Behind each rubber bumper of a pallet shuttle, something must pass the knock into the frame. Measure inward from the side plate's outer face, and up from the frame's floor.
- The side plate's end, 12 mm thick and 101 high, stands at 0 to 12 inward; the piece is carried there.
- A 12 mm stay props it from behind, centred 90 inward, from 11 to 49 up.
- The bumper covers −2 to 138 inward; its two M6 screws are at 17 and 119, 24.5 up.
- The skirt's inner face is 13 mm beyond the side plate's end.
- Each bumper absorbs 60 J in 5.7 mm, a mean force of 10.5 kN.
- Four per shuttle, 1,200 a year, at −25 °C.

The knock arrives spread over 140 mm and leaves at two places, so a flat plate is enough. I laser-cut it from 12 mm S355, 140 × 60, and weld it to the side plate's end; that leaves 1 mm to the skirt. The outer M6 hole begins only 2 mm from the side plate's inner face, so an unbroken 5 mm fillet in that corner would run 3 mm into its thread. I leave a gap in the fillet from 15 to 34 up, and have the hole tapped after welding. That keeps 41 mm of fillet, and the spread knock presses the plate onto the side plate's end.

The worst bending is where the bumper reaches 42 mm past the stay. At 75 N/mm the moment there is 66 N m. Counting only the 38 mm of height that the stay backs, that is 73 MPa, which leaves a wide margin for a peak well above the mean force. Twelve millimetres also gives the M6 threads two diameters, tapped straight through. The upper inner corner is rounded to 20 mm.

The part in FreeCAD (millimetres):

```python
"""Bumper plate."""

import math

import FreeCAD as App
import Part
from FreeCAD import Vector

SKIRT_Z = 7
BUMPER_X = 352
BUMPER_Z = 35.5
BUMPER_PITCH = 102
BELLY_T = 4
FLOOR_Z = SKIRT_Z + BELLY_T
PLATE_T = 12
PLATE_OUT = 420
BUMPER_PLATE = (140, 60)

BUMPER_THREADS = [(BUMPER_X + k * BUMPER_PITCH / 2 - PLATE_OUT, BUMPER_Z - FLOOR_Z) for k in (-1, 1)]

length, width = BUMPER_PLATE
radius = 20
z = -PLATE_T / 2

arc_start = Vector(-length + radius, width, z)
arc_mid = Vector(-length + radius - radius * math.sqrt(0.5), width - radius + radius * math.sqrt(0.5), z)
arc_end = Vector(-length, width - radius, z)

profile = Part.Wire([
    Part.LineSegment(Vector(0, 0, z), Vector(0, width, z)).toShape(),
    Part.LineSegment(Vector(0, width, z), arc_start).toShape(),
    Part.Arc(arc_start, arc_mid, arc_end).toShape(),
    Part.LineSegment(arc_end, Vector(-length, 0, z)).toShape(),
    Part.LineSegment(Vector(-length, 0, z), Vector(0, 0, z)).toShape(),
])
plate = Part.Face(profile).extrude(Vector(0, 0, PLATE_T))

for x, y in BUMPER_THREADS:
    # M6, tapped after welding; the fillet on the side plate's inner face has a gap beside the outer one, from y = 15 to 34
    plate = plate.cut(Part.makeCylinder(3, PLATE_T + 2, Vector(x, y, z - 1)))

result = plate
Part.show(result)
```
